- Outboard upright wall of a corner girder in an 18 t carrier; it takes wheel forces up into the deck.
- Datum: x from the vehicle's middle, z from the floor. It meets steel neighbours: a bulkhead at x = 975, an end plate at x = 2372, the deck's underside at z = 618 and a post at x = 1647.5. Nothing may hang below z = 70.
- Two wheel hubs, 180 mm across, pass through it at x = 1290 and 2005, z = 287.5. They are fitted from below, and in service move down 119 mm and sideways 4.4 mm.
- Two pivot bosses, 80 mm across, sit in it at x = 1575 and 1720, z = 237.5. Each pushes up with 51 kN.
- Two 25 mm cylinder pins at x = 1100 and 2195, z = 565, with 9.4 kN each. An M8 screw 25 mm below holds each pin's head.
- A cable grommet for a 36 mm hole at x = 2310, z = 545.
- 48 a year, indoor use.

The wall has to let two hubs in from below and still carry the pivots between them. I cut it from 15 mm S355 by laser, which needs no tooling at 48 a year and gives the slots, the boss holes and the cable hole in one pass.

Each hub gets a slot 216 mm wide, round at the top and open at the bottom. That leaves 18 mm beside the hub, and over 13 mm when it shifts sideways. Above the slots a band 222 mm deep stays whole.

The tongue between the slots is 499 mm wide and holds both pivot bosses. At their holes, 102 kN act on (499 - 161) x 15 mm, which is 20 MPa. The boss holes are 80.6 mm, so the bosses drop in before welding.

The cylinder pins' holes are reamed to 25 mm only after welding, when they can be brought in line with the lug opposite. The M8 threads are tapped then too.

The model, in build123d:

```python
"""Outer web, drawn flat: x from the vehicle's middle, y up from the floor (the brief's z), and z through its thickness."""

from build123d import *

HALF_LENGTH = 2380
DECK, DECK_T, CLEAR = 630, 12, 80
UNDER = DECK - DECK_T
TANDEM_PITCH, INNER_ROW = 715, 1290
ROWS = (INNER_ROW, INNER_ROW + TANDEM_PITCH)
LAMP_Z = 545
END_T, BULKHEAD_X, WALL_T, WEB_T = 8, 965, 10, 15
WEB_FROM, WEB_TO = BULKHEAD_X + WALL_T, HALF_LENGTH - END_T
DRIVE_SLOT = 216
GROMMET_D = 36
LAMP_WAY_X = 2310
WHEEL_R = 287.5
PIVOT = (285, -50)
TOP_EYE = (-190, 277.5)
PIN_SCREW = 25
PIN_D = 25
BOSS_D = 80
PIVOT_Z = WHEEL_R + PIVOT[1]
TOP = (Align.CENTER, Align.CENTER, Align.MAX)


def drill(points, d, top, depth, plane=Plane.XY):
    """Flat-bottomed holes, down from the height top of a plane."""
    with Locations(plane.offset(top)), Locations(*points):
        Cylinder(d / 2, depth, align=TOP, mode=Mode.SUBTRACT)


def round_holes(points, d):
    """Holes in the sketch that is open."""
    with Locations(*points):
        Circle(d / 2, mode=Mode.SUBTRACT)


def oblong(x, y, mode=Mode.ADD, radius=0):
    """A rectangle between two pairs of limits, in the sketch that is open."""
    with Locations((sum(x) / 2, sum(y) / 2)):
        if radius:
            RectangleRounded(abs(x[1] - x[0]), abs(y[1] - y[0]), radius, mode=mode)
        else:
            Rectangle(abs(x[1] - x[0]), abs(y[1] - y[0]), mode=mode)


def around(middle, size):
    return middle - size / 2, middle + size / 2


PIVOTS = [(ROWS[0] + PIVOT[0], PIVOT_Z), (ROWS[1] - PIVOT[0], PIVOT_Z)]
TOP_PINS = [(ROWS[0] + TOP_EYE[0], WHEEL_R + TOP_EYE[1]), (ROWS[1] - TOP_EYE[0], WHEEL_R + TOP_EYE[1])]
PIN_SCREWS = [(x, z - PIN_SCREW) for x, z in TOP_PINS]


def web_outline():
    """A girder's web, with a slot for each drive, the seats of the pivot bosses and the lamp cable's hole"""
    with BuildSketch(mode=Mode.PRIVATE) as web:
        oblong((WEB_FROM, WEB_TO), (CLEAR, UNDER))
        for x in ROWS:
            round_holes([(x, WHEEL_R)], DRIVE_SLOT)
            oblong(around(x, DRIVE_SLOT), (0, WHEEL_R), Mode.SUBTRACT)
        round_holes(PIVOTS, BOSS_D + 0.6)
        round_holes([(LAMP_WAY_X, LAMP_Z)], GROMMET_D)
    return web.sketch


with BuildPart() as web:
    extrude(web_outline(), amount=WEB_T)
    drill(TOP_PINS, PIN_D, WEB_T, WEB_T)
    drill(PIN_SCREWS, 8, WEB_T, WEB_T)

result = web.part
```
